On the forearm's side a signal lead makes a loop just behind a running belt. Your guard keeps it there and closes the rear end of the belt's clear cover.

Forearm axes: x from the elbow, y across, z outwards. The steel side plate's face is at z = 39. Screws can go into M3 threads under it at (163, −16.5), (163, 16.5) and (178, 0). At the first of these another part's foot, 3.5 mm thick, lies on the plate, and your guard must clamp it.

The clear cover's side walls reach back to x = 180.5. Between them its rear wall curves round (178, 0), at a radius of 4.7 mm. Behind x = 186.5 they have no roof and end at z = 54.5; in front of that the roof's underside is at z = 59. Leave no gap over 2.5 mm. The lead, in 6 mm tube at z = 52, turns behind x = 145 and runs forwards at a slant, from y = −33 at x = 156 to y = −27 at x = 186, where it has risen to z = 54.6.

It comes off for belt changes. Hands may knock it. 60 a year, black.

A flat plate on three posts does both jobs. I print it in black ABS, face down, so the visible face comes off the bed smooth and the posts grow upwards without support.

The plate is 30 x 45 mm and 2.5 mm thick, from x = 156 to 186 and z = 55 to 57.5. It roofs the cover's open end with 0.5 mm over its walls. Its front edge stops 0.5 mm short of the cover's roof and 1.5 mm below it, a gap of about 1.6 mm. The two front corners are cut off by 5 mm.

The posts are 8.4 mm thick, with 3.4 mm holes. That leaves 0.5 mm between the front one and the cover's rear wall. Two stand on the steel plate. The one at (163, −16.5) is 3.5 mm shorter and presses the other part's foot down. With the posts under them, the screws can be tightened without bending the plate. Their heads are let in by 1 mm.

The model, in CadQuery:

```python
"""Lead guard. It keeps the signal lead's loop behind the belt; its shorter post stands on another part's foot."""

import cadquery as cq

WALL = 2.5
SHEET = 3.04
CLEAR = {2.5: 2.9, 3: 3.4, 4: 4.5, 5: 5.5, 6: 6.6, 8: 9}
BEAM_NEAR = 36
GUARD = (30, 45)
GUARD_AT = (171, 0)
GUARD_Z = 55
GUARD_SCREWS = [(163, -16.5), (163, 16.5), (178, 0)]
CLIP_FOOT = 3.5
GUARD_SEAT = 56.5


def rods(d, start, end, points):
    return cq.Workplane("XY", origin=(0, 0, start)).pushPoints(points).circle(d / 2).extrude(end - start)


floor = BEAM_NEAR + SHEET
side = (
    cq.Workplane("XY", origin=(*GUARD_AT, GUARD_Z))
    .rect(*GUARD)
    .extrude(WALL)
    .edges("|Z and >X")
    .chamfer(5)
    .edges("|Z and (not <X)")
    .fillet(2)
    .edges("|Z and <X")
    .fillet(3)
)
part = (
    side.union(rods(8.4, floor + CLIP_FOOT, GUARD_Z, GUARD_SCREWS[:1]))
    .union(rods(8.4, floor, GUARD_Z, GUARD_SCREWS[1:]))
    .cut(rods(CLEAR[3], BEAM_NEAR, GUARD_Z + WALL, GUARD_SCREWS))
    .cut(rods(6.2, GUARD_SEAT, GUARD_Z + WALL, GUARD_SCREWS))
)

result = part
```
